- The left side cover of a bench instrument; it also closes the rear left edge and the left top edge.
- Datum: the panel's outer face, the machine's front and its underside.
- Frame: a flat plate 19 mm inside the outer face, with M4 threads 85 and 545 mm from the front, at heights 75, 465 and 860. Round spacers, 18 mm across and cut to suit, go between.
- Front cover: ends 43 mm from the front. Its upright corners have 45 mm radius, its top edge 8 mm; match them.
- Top cover: flat, top at height 915, its edge 43.5 mm in from the outer face.
- The machine ends 630 mm from the front; a steel rear panel stands at 611.
- The panel starts at height 45, above the base.
- Load: knocks and leaning hands. Indoor use, wiped clean; flame-retardant.
- 150 a year, and as many of the opposite hand.

At 150 a year a panel 870 mm tall suits thermoforming: flame-retardant ABS, 4 mm thick, formed over one tool and then trimmed. The formed shape is symmetrical, so the same tool serves the opposite hand; only the trimmed end changes.

The return is 43 mm deep. With a 45 mm corner radius, the rear return is still 2.5° off the pull direction at its edge, so it releases without added draft. The top return is level, because the front cover's top is level at 915 where the two meet: a return that leaned 2° for draft would put the panel's rounded top edge 35 × tan 2° = 1.2 mm below it. The panel is tipped 2° on the tool instead; its open bottom allows that, and both returns still release. The front end is trimmed 43.5 mm from the machine's front, leaving a 0.5 mm seam to the front cover.

Six holes of 4.5 mm, countersunk to 9 mm, take flush M4 screws. The countersink is 2.25 mm deep and leaves 1.75 mm of wall below it. The 4 mm wall leaves 15 mm for the spacers, which carry the screw force straight to the frame.

CAD program (CadQuery, mm):

```python
"""Left panel.

x = 0 is the middle of the machine's depth, 315 mm from its front, and +X points to the front.
y = 0 is the panel's outer face, with +Y into the machine; z = 0 is the machine's underside.
"""

import math
import cadquery as cq

HEIGHT = 915
CORNER = 45
EDGE = 8
DEPTH = 630
WALL = 4
RIM = 43
DRAFT = 0  # level, to match the front cover; the panel is tipped 2 degrees on the tool instead
SEAM = 0.5
FOOT_H = 25
BASE_T = 20
FLOOR = FOOT_H + BASE_T
MIDDLE = DEPTH / 2
SIDE_BOSSES = [(u, z) for u in (-230, 230) for z in (75, 465, 860)]
CLEAR = {3: 3.4, 4: 4.5, 5: 5.5}


def block(x, y, z):
    size = [abs(b - a) for a, b in (x, y, z)]
    return cq.Workplane("XY").box(*size, centered=False).translate((min(x), min(y), min(z)))


def skin(length, inset):
    """The outside of a formed cover, or with an inset its inside; the top leans by the draft."""
    front, back = inset, 4 * CORNER - inset
    slope = math.tan(math.radians(DRAFT))
    top = HEIGHT - inset
    return (
        cq.Workplane("YZ", origin=(inset - length / 2, 0, 0))
        .polyline([
            (front, 0),
            (back, 0),
            (back, top + (back - RIM) * slope),
            (front, top + (front - RIM) * slope),
        ])
        .close()
        .extrude(length - 2 * inset)
        .edges("|Z")
        .fillet(CORNER - inset)
        .faces(">Z")
        .edges()
        .fillet(EDGE - inset)
        .intersect(block((-length, length), (0, RIM), (FLOOR, 2 * HEIGHT)))
    )


panel = (
    skin(DEPTH, 0)
    .cut(skin(DEPTH, WALL))
    .cut(block((MIDDLE - RIM - SEAM, DEPTH), (0, RIM), (0, HEIGHT)))
)

result = (
    panel.copyWorkplane(cq.Workplane("XZ"))
    .pushPoints(SIDE_BOSSES)
    .cskHole(CLEAR[4], 9, 90)
)
```
